A 3 kg battery slides up into a plastic well in the underside of a mobile robot. Something must close the well and carry the battery.

From the well's centre, x across and y rearward:
- Well opening: 158 × 108 mm. The battery's base, 150 × 102 mm, is level with the opening.
- Screw bosses for 2.9 mm thread-forming screws: (±90, -44) and (±34, 65).
- A plug room behind the well, x ±25 and out to y 86, must stay reachable with the battery held.
- A cover wall crosses at y -56.
- Ribs of the bottom cover leave 5.5 mm below the opening.

Load: the battery under jolts of 2 g and a foam pad pressing from above; allow 120 N in all. The robot crosses sills, so the battery must not break through. Dry indoor use. Number needed: 2,000 a year.

The job is a flat closure, strong yet thin. I laser-cut it from 2 mm galvanised steel: no bends, no mould and no painting. A plastic plate of equal stiffness would be thicker than the 5.5 mm available.

The main field is 166 × 110 mm. It laps the well by 4 mm at the sides, but by only 1 mm in front, where the cover wall leaves just 1 mm more.

Four tabs, 14 mm wide, reach the screws. The rear two start at x 27, on either side of the plug room, so the plug stays in reach.

The front screws are nearer the battery's centre and take 60 % of the load, 36 N each. Their tabs bend over 7 mm: 36 × 7/(14 × 2²/6) = 27 MPa. The rear tabs see about the same, far below the steel's yield.

The holes are 3.4 mm, which gives the 2.9 mm screws room for the scatter of the moulded bosses. The outline's corners are rounded by 1.5 mm.

The part in CadQuery (millimetres):

```python
"""Battery plate. The origin lies 22 mm ahead of the well's centre, so each y here is 22 more than in the brief; the face at z 2 lies against the well."""

import cadquery as cq

SIDES = (1, -1)  # left, right
CLEAR_3 = 3.4
WELL = (-79, 79, -32, 76)  # battery well, inside
BATTERY_Y = 22
BATTERY_SCREWS = [(s * x, y) for s in SIDES for x, y in ((90, -22), (34, 87))]
SHEET = 2

side_tabs = [(s * 86, -22) for s in SIDES]
front_tabs = [(s * 34, 82) for s in SIDES]

plate = (
    cq.Workplane("XY")
    .center(0, BATTERY_Y)
    .rect(WELL[1] - WELL[0] + 8, WELL[3] - WELL[2] + 2)
    .extrude(SHEET)
    .union(cq.Workplane("XY").pushPoints(side_tabs).rect(20, 14).extrude(SHEET))
    .union(cq.Workplane("XY").pushPoints(front_tabs).rect(14, 24).extrude(SHEET))
    .edges("|Z")
    .fillet(1.5)
    .faces(">Z")
    .workplane(origin=(0, 0, SHEET))
    .pushPoints(BATTERY_SCREWS)
    .hole(CLEAR_3)
)

result = plate
```
